- The axle of a crank disc on a walking toy. It turns with the disc at 16 rpm, in the gearbox wall.
- Datum: the disc's inner face. Distances run into the gearbox.
- Disc: a 4.0 mm hole, 6 mm deep, on the other side of the datum. A child pushes the pin in with at most 30 N, and it must hold.
- Gearbox: its face should stay 0.6 mm from the disc. The bore starts there, tapers from 4.2 to 4.0 mm over 11 mm, and ends in a square edge at 11.6 mm.
- Beyond 13.4 mm the room belongs to an equal pin from the other side.
- The pin snaps in and keeps disc and gearbox together.
- Load: 7.5 N across the axis, up to 15 N on uneven ground, acting 20 mm outside the datum, as the foot stands far out. The bore is oiled.
- 800,000 a year.

The overhung foot bends the pin at the disc with 7.5 x 20 = 150 N mm. A 3.95 mm section sees 150 / 6.05 = 25 MPa, which acetal takes; 15 N makes it 50 and wants a test. Acetal slides well when oiled, and springs for a snap.

The peg goes 4.5 mm into the disc. It is under the hole's size, except for a 4.05 mm land near its tip and four crush ribs, so it centres and holds at an expected 22 N. A collar 0.4 mm thick spaces the disc and leaves 0.2 mm of play.

The journal tapers with the bore, from 4.0 to 3.8 mm, so the play is even along all 11 mm. Barbs 4.7 mm across catch 0.2 mm past the square edge. A 1.1 mm slit frees the last 4.4 mm below the barbs. Each prong bends 0.35 mm to pass. It is D-shaped, with its outer skin 0.81 mm from the neutral axis at the root: 3 x 0.81 x 0.35 / 4.4² = 4.4% strain. Acetal takes that a few times; frequent rebuilding wants a test.

Parting the mould along the axis forms slit and barbs without slides.

The part in OpenSCAD (millimetres):

```openscad
// Long pivot pin.

$fn = 96;

HOLE = 4;
PIN_DRAFT = 0.5;
LEAD_IN = 0.3;
PLAY = 0.2;
SLIP = 0.05;
COLLAR = 0.4;
COLLAR_D = 5.2;
SNUG = 0.05;
LAND = 0.5;
CRUSH = 0.2;
CRUSH_L = 2.2;
CRUSH_RAMP = 0.8;
PEG = HOLE - SLIP;
JOURNAL = HOLE - PLAY;
PIN_GRIP = 4.5;
LONG_BEARING = 11;
BARB_D = 4.7;
BARB_H = 1.1;
BARB_LAND = 0.4;
SPLIT = 1.1;
SPLIT_L = 4.4;

SIDES = [-1, 1];
eps = 0.01;

function lean(height, draft) = abs(height) * tan(draft);

// A half section (r, z) revolved about the upright axis.
module spun(profile, angle = 360) {
    rotate_extrude(angle = angle) polygon(profile);
}

module boss(r, z0, z1, draft = 0) {
    spun([[0, z0], [r, z0], [r - lean(z1 - z0, draft), z1], [0, z1]]);
}

// A peg that points down, with a lead-in at z1.
module peg(d, z0, z1) {
    r = d / 2;
    spun([[0, z0], [r, z0], [r, z1 + LEAD_IN], [r - LEAD_IN, z1], [0, z1]]);
}

// Crush ribs with a square edge at radius tip, which sinks to radius foot at z1, where the mate comes on.
module ribs(tip, foot, z0, z1, count = 4) {
    w = tip - foot;
    ramp = z1 + CRUSH_RAMP;
    for (k = [0 : count - 1])
        rotate([0, 0, 360 * k / count])
            hull()
                polyhedron(
                    points = [
                        [foot, -w, z0], [tip, 0, z0], [foot, w, z0],
                        [foot, -w, ramp], [tip, 0, ramp], [foot, w, ramp],
                        [foot, 0, z1]
                    ],
                    faces = [
                        [0, 2, 1],
                        [0, 1, 4, 3], [1, 2, 5, 4], [2, 0, 3, 5],
                        [3, 4, 6], [4, 5, 6], [5, 3, 6]
                    ]
                );
}

// A peg that centres in its hole on a short land behind the tip, and holds in it by four crush ribs.
module push_peg(z0, z1) {
    land = z1 + LEAD_IN + LAND;
    boss(PEG / 2, z0, land);
    peg(HOLE + SNUG, land, z1);
    ribs((HOLE + CRUSH) / 2, HOLE / 2 - SLIP, land + min(CRUSH_L, z0 - land), land);
}

// A prong's barb, with its catch at z: half of the journal, set off its axis, so that it passes the hole when bent.
module crescent(z, side, reach = BARB_D / 2) {
    r = JOURNAL / 2;
    translate([side * (reach - r), 0, 0])
        rotate([0, 0, -90 * side])
            spun([
                [0, z], [r, z], [r, z + BARB_LAND],
                [HOLE - reach - PLAY, z + BARB_H], [0, z + BARB_H]
            ], angle = 180);
}

// Splits a pin from z to its end.
module slit(z, length, width = SPLIT) {
    translate([-width / 2, -COLLAR_D / 2, z])
        cube([width, COLLAR_D, length + eps]);
}

// A split journal that starts at z, for a link of that thickness.
module split_end(z, length, d = JOURNAL, prong = SPLIT_L, taper = 0) {
    neck = z + length + 2 * PLAY;
    difference() {
        union() {
            boss(d / 2, neck, z - SLIP, draft = -taper);
            for (side = SIDES) crescent(neck, side);
        }
        slit(neck - prong, prong + BARB_H);
    }
}

union() {
    push_peg(0, -PIN_GRIP);
    boss(COLLAR_D / 2, 0, COLLAR);
    split_end(COLLAR, LONG_BEARING, taper = PIN_DRAFT);
}
```
